A corded rubber sleeve must be held gas-tight on the plastic cover of an air spring. This part surrounds the sleeve and presses it onto the cover.

- Seat on the cover: 106 mm root diameter, with four ribs to 107.2 mm spread over 14 mm of length. A steel ring backs it from inside.
- Sleeve wall: 2.4 mm. Squeeze it by 25 to 35% on average, and never below 1.2 mm.
- The zone begins 4.5 mm from a shoulder on the cover; a bead follows 0.5 mm beyond its far end.
- It must pass over the sleeve before it is tightened.
- Air pressure inside reaches 25 bar.
- It sits outside, in salt spray, from -40 to 80 °C, and can't be retightened.
- 30,000 a year.

A ring that is shrunk once in a radial press has no screw or ear to loosen, and squeezes evenly all round. It needs a ductile metal, so I part it from S235 tube and zinc-plate it against salt.

The squeeze sets the closed bore. At 110 mm the rubber keeps 2.0 mm in the grooves and 1.4 mm on the ribs, 29% on average. The ring starts about 3 mm larger in diameter, to pass over the sleeve.

With a 2 mm wall it can hold 235 × 2 / 55 = 8.5 MPa of rubber pressure before it yields, over three times the air's 2.5 MPa. Its 14 mm width covers all four ribs.

The edges are chamfered by 0.3 mm, so that they don't cut the sleeve. Eight ridges 0.1 mm high remain where the press dies meet.

The model, in OpenSCAD:

```openscad
// Cover crimp ring.

$fn = 360;

COVER_RING_R = 57;
COVER_RING_W = 14;
DIES = 8;
DIE_TURN = 36;
DIE_MARK = 0.1;  // the press leaves a ridge between its dies
RING_T = 2;
CHAMFER = 0.3;

module ring() {
    inner_r = COVER_RING_R - RING_T;

    rotate_extrude()
        polygon([
            [inner_r + CHAMFER, 0],
            [COVER_RING_R - CHAMFER, 0],
            [COVER_RING_R, CHAMFER],
            [COVER_RING_R, COVER_RING_W - CHAMFER],
            [COVER_RING_R - CHAMFER, COVER_RING_W],
            [inner_r + CHAMFER, COVER_RING_W],
            [inner_r, COVER_RING_W - CHAMFER],
            [inner_r, CHAMFER]
        ]);
}

module ridges() {
    for (i = [0 : DIES - 1])
        rotate([0, 0, DIE_TURN + i * 360 / DIES])
            translate([COVER_RING_R, 0, COVER_RING_W / 2])
                cube([2 * DIE_MARK, 1.5, COVER_RING_W - 1], center = true);
}

union() {
    ring();
    ridges();
}
```
